- Connects the exhaust port of a bench vacuum pump to a hose of 12 mm bore, which the user pushes on by hand.
- Datum: the port's flat face.
- Port: G1/4 parallel thread (13.16 mm major diameter, 1.337 mm pitch), 11 mm deep, in aluminium.
- Seal: a hard nylon washer on the port's face, 13.2 mm bore, 17 mm outside, 1 mm thick.
- Room: it may stand out up to 41 mm from the port's face.
- Flow: at least 75 L/min of clean, dry air, at about room pressure. Back-pressure should stay well under 1 kPa.
- Users remove it with a spanner to fit other G1/4 fittings.
- One per pump, 3,000 a year.

A thread, a spanner grip and a hose tail on one axis suit turning from 15 mm hexagon bar. The flats are then already there, and C360 brass cuts cleanly. It is chrome-plated.

**Seal.** The washer's seat is narrow: from its 13.2 mm bore to the flats is only 0.9 mm. A 13.16 mm pilot, 0.8 mm long, therefore centres the washer under the hexagon. The thread relief behind it is 11.16 mm across; a washer resting on that could shift 1.02 mm and uncover the seat at a flat. The pilot is shorter than the washer, so it never touches the port.

**Hose tail.** It is 12 mm across, with one barb of 12.5 mm that stretches the hose slightly. The nose tapers to 10 mm, so the hose starts easily.

**Bore.** 8 mm right through. At 75 L/min the air runs at 1,250/0.50 = 2,500 cm/s, or 25 m/s, a velocity pressure of about 0.4 kPa. The wall under the tail is still 2 mm.

The part in OpenSCAD (millimetres):

```openscad
// Outlet nipple. z = 0 is the hexagon's underside, which the washer holds 1 mm off the port's face; the hose tail points up.

$fn = 96;

eps = 0.01;

G14 = 13.16;
PIPE_D = 12;
PIPE_BORE = 8;
NIPPLE_AF = 15;
NIPPLE_HEX = 9;
NIPPLE_BARB = 25.5;
NIPPLE_L = 32.5;
NIPPLE_THREAD = 10;
NIPPLE_PILOT = 0.8;  // the pilot centres the sealing washer under the hexagon
NIPPLE_RELIEF = 2;

// Revolves a section of [radius, z] points about Z.
module turned(points) {
    rotate_extrude()
        polygon(points);
}

module nipple() {
    r = G14 / 2;  // ISO 228 G1/4
    tail = PIPE_D / 2;  // for a hose of 12
    relief = -NIPPLE_PILOT - NIPPLE_RELIEF;

    difference() {
        union() {
            turned([
                [0, -NIPPLE_THREAD],
                [r - 1, -NIPPLE_THREAD],
                [r, 1 - NIPPLE_THREAD],
                [r, relief],
                [r - 1, relief],
                [r - 1, -NIPPLE_PILOT],
                [r, -NIPPLE_PILOT],
                [r, 0],
                [tail, 0],
                [tail, NIPPLE_BARB - 0.5],
                [tail + 0.25, NIPPLE_BARB],
                [tail - 1, NIPPLE_L],
                [0, NIPPLE_L]
            ]);
            cylinder(r = NIPPLE_AF / 2 / cos(30), h = NIPPLE_HEX, $fn = 6);
        }
        translate([0, 0, -NIPPLE_THREAD - eps])
            cylinder(d = PIPE_BORE, h = NIPPLE_L + NIPPLE_THREAD + 2 * eps);
    }
}

nipple();
```
